- Keeps an encoder's case from turning while its hub rides on a motor shaft.
- Datum: the encoder's mounting face, 31 mm across, with M2 threads on a 13 mm radius at 90, 210 and 330 degrees. A 12 mm hub passes through its middle. Round the face the case is 40 mm across and stands back 1 mm, away from the floor.
- The motor's fixed floor is 7 mm away, flat to 67 mm diameter, with M3 threads at (±28.5, 0).
- Tolerances and heat shift the encoder up to 0.56 mm along the axis, either way. It must yield to that without loading the encoder's bearings much.
- In rotation it must be stiff, since play shows as position error.
- At assembly the case is turned up to 5 degrees either way, then locked.
- Warm, dry space. 10,000 a year.

Soft along the axis and stiff in rotation is what thin strip on edge gives. Stainless 301 spring strip, 0.15 mm thick, is stamped and bent in a progressive die.

A 31 mm disc lies on the encoder's face, with a 16 mm hole round the hub. Two wings, 14 mm wide, run out to 23.5 mm, drop 7 mm and end in feet on the floor. Along the axis the wings bend; in rotation they are loaded in their own plane, where 14 mm of width resists. I estimate 0.7 mm of travel either way for 16 N at about 730 MPa, which covers 0.56 mm and remains to be tested.

The feet have slots 3.4 mm wide with 5 mm between end centres. At 28.5 mm radius, 2.5 mm either way is 5 degrees of trim. Bends have a 1.2 mm inner radius, eight times the thickness, so hard strip doesn't crack.

The model, in build123d:

```python
"""Tether."""

from math import cos, radians, sin
from build123d import *

HOUSING_END = 141
WELL_FLOOR = -37
TETHER_SCREWS = [(28.5, 0), (-28.5, 0)]
FLOOR_Z = HOUSING_END + WELL_FLOOR
ENCODER_Z = 111
ENCODER_SCREWS = [(13 * cos(radians(a)), 13 * sin(radians(a))) for a in (90, 210, 330)]
TETHER_T, TETHER_R, TETHER_W, TETHER_D, TETHER_HOLE = 0.15, 1.2, 14, 31, 16
TETHER_LEG_X, TETHER_TIP_X, TETHER_SLOT, TETHER_SCREW_HOLE = 23.5, 32.3, (3.4, 5), 2.2
TETHER_H = ENCODER_Z - FLOOR_Z


def outline(corners, plane=Plane.XY):
    """A face through corners (u, v), or (u, v, radius) where one is rounded."""
    with BuildSketch(plane) as sketch:
        with BuildLine():
            Polyline([c[:2] for c in corners], close=True)
        make_face()
        for u, v, radius in (c for c in corners if len(c) > 2):
            fillet(sketch.vertices().sort_by_distance((u, v, 0))[0], radius)
    return sketch.sketch


def section(corners):
    """A section through the z axis, from corners (x, z)."""
    return outline(corners, Plane.XZ)


def both_sides(right):
    """Corners of the right half, and their mirror images."""
    return right + [(-c[0], *c[1:]) for c in reversed(right)]


# stiff in torsion; along the axis it gives 0.7 mm either way for 16 N, at 730 MPa; z = 0 lies against the encoder
# it has 0.56 to take up at worst: both shields, housing and shaft 0.05 each between turned faces, the bearing 0.18, its own height 0.1, heat 0.08
t, r, x = TETHER_T, TETHER_R, TETHER_LEG_X
half = [(x, -t, r), (x, -TETHER_H, r + t), (TETHER_TIP_X, -TETHER_H), (TETHER_TIP_X, t - TETHER_H), (x + t, t - TETHER_H, r), (x + t, 0, r + t)]
with BuildPart() as tether:
    extrude(section(both_sides(half)), amount=TETHER_W / 2, both=True)
    with BuildSketch():
        Circle(TETHER_D / 2)
    extrude(amount=-t)
    Hole(TETHER_HOLE / 2)
    with Locations(ENCODER_SCREWS):
        Hole(TETHER_SCREW_HOLE / 2)
    with BuildSketch(Plane.XY.offset(-TETHER_H)):
        with Locations(TETHER_SCREWS):
            SlotCenterToCenter(TETHER_SLOT[1], TETHER_SLOT[0], rotation=90)
    extrude(amount=t, mode=Mode.SUBTRACT)

result = tether.part
```
